One shaft carries the torque of a worm gearbox to a crank on each side. Measure x along it from the gearbox's middle.

The gearbox has a 25 H8 hollow shaft with an 8 mm keyway, from x −56 to 56. The shaft must slide through it by hand. The crank hubs sit from x 77 to 105 on both sides, with 24 H7 bores and 8 P9 keyways; both cranks must point the same way. The torque reverses constantly, and no play is allowed at the hubs. A cap on each hub's outer face, at x ±105, takes an M8 screw that pulls hub, spacer and gearbox hub together.

Each crank brings up to 140 N m and, at x ±92, a radial load of 2,250 N. The place is dry and indoors. We build 450 a year.

Sliding through the gearbox and gripping the hubs call for two diameters. The middle is ground to 24.98 mm and slides in the 25 H8 bore. Beyond x ±75.5 the seats are 24.04 mm, 0.014 to 0.048 mm larger than the hubs' bores. They are smaller than the middle, so they pass the gearbox freely. A slight taper at each end starts the press.

The bar is C45, turned from both ends, then ground. Three 8 mm keyways are milled in one line, which sets the cranks parallel. The outer two run out at the ends, so the hubs can be pressed on over their keys.

Bending reaches its peak at the gearbox's mouth, x 56, so I leave no keyway there: 2,250 × 36 / 1,530 = 53 MPa, with 140,000 / 3,060 = 46 MPa of torsion, together about 95 MPa. Beside the hub, x 75, the keyway makes it 2,250 × 17 / 1,100 = 35 and 140,000 / 2,460 = 57 MPa, together about 105 MPa. With both cranks loaded alike, the bending stays at its peak from one mouth to the other, so the end of the middle keyway, x 40, bears the most: 2,250 × 36 / 1,250 = 65 and 140,000 / 2,780 = 50 MPa, together about 109 MPa.

The shaft is 208 mm long and ends 1 mm inside each cap, so the caps clamp the hubs and don't bottom on the shaft. Threads are 21 mm deep. It is blackened.

The model, in build123d:

```python
"""Drive shaft. It lies along z here: the brief's x is z, from the same middle."""

from build123d import *

PITCH = {3: 0.5, 4: 0.7, 5: 0.8, 6: 1, 8: 1.25, 10: 1.5, 12: 1.75, 16: 2}
TAP_DRILL = {3: 2.5, 4: 3.3, 5: 4.2, 6: 5, 8: 6.8, 16: 14}
KEY_W = 8
KEY_H = 7
KEY_SEAT = 4
KEYWAY_W = KEY_W - 0.03  # the middle of P9: the keys are tapped in
SHAFT_D, SHAFT_PLAY, SHAFT_THREAD = 25, 0.02, 21
HUB_BORE, HUB_PRESS, HUB_LEAD = 24, 0.04, (0.4, 1.5)
CRANK_T = 77
PLATE_T = 5
HUB_W = 18
HUB_LENGTH = HUB_W + 2 * PLATE_T
CRANK_OUT = CRANK_T + HUB_LENGTH
SHAFT_HALF = CRANK_OUT - 1  # the caps stand clear of the shaft's ends, so that the end screws clamp hubs, spacers and wheel together
SHAFT_STEP = CRANK_T - 1.5
WHEEL_KEY, HUB_KEY = 80, HUB_LENGTH


def outline(corners):
    """A face through corners (x, y) or (x, y, radius)."""
    with BuildSketch() as sketch:
        Polygon(*[p[:2] for p in corners], align=None)
        for x, y, radius in (p for p in corners if len(p) > 2):
            fillet(sketch.vertices().sort_by_distance((x, y, 0))[0], radius)
    return sketch.sketch


def half_section(points):
    """Half of a round piece's section through (radius, z), to be revolved about z."""
    return Plane.XZ * outline(points)


def tap_drill_depth(d, thread):
    return thread + 3 * PITCH[d]


def tapped_hole(d, thread):
    """The room of a blind tapped hole that goes down from z = 0."""
    core, deep = TAP_DRILL[d] / 2, tap_drill_depth(d, thread)
    with BuildPart() as hole:
        revolve(half_section([(0, 0), (d / 2, 0), (d / 2, -thread), (core, -thread), (core, -deep), (0, -deep - 0.6 * core)]), Axis.Z)
    return hole.part


HUB_KEY_T = CRANK_T + HUB_KEY / 2
KEYWAYS = [(0, WHEEL_KEY + 0.2, SHAFT_D / 2 - KEY_SEAT), *[(e * HUB_KEY_T, HUB_KEY + KEY_W, HUB_BORE / 2 - KEY_SEAT) for e in (1, -1)]]  # middle, length, floor; the hubs' run out at the ends


def shaft_section():
    """One end of the shaft: the lead-in, the hub's seat and the step up to the middle."""
    seat, middle, (rise, lead) = (HUB_BORE + HUB_PRESS) / 2, (SHAFT_D - SHAFT_PLAY) / 2, HUB_LEAD
    return [(seat - rise, SHAFT_HALF), (seat, SHAFT_HALF - lead), (seat, SHAFT_STEP), (middle, SHAFT_STEP - lead)]


half = [(0, SHAFT_HALF), *shaft_section()]
with BuildPart() as shaft:
    revolve(half_section([*half, *[(r, -z) for r, z in reversed(half)]]), Axis.Z)
    for at, length, floor in KEYWAYS:
        with BuildSketch(Plane((0, floor, at), x_dir=(0, 0, 1), z_dir=(0, 1, 0))):
            SlotOverall(length, KEYWAY_W)
        extrude(amount=KEY_H, mode=Mode.SUBTRACT)
    with Locations(Pos(0, 0, SHAFT_HALF), Pos(0, 0, -SHAFT_HALF) * Rot(180, 0, 0)):
        add(tapped_hole(8, SHAFT_THREAD), mode=Mode.SUBTRACT)

result = shaft.part
```
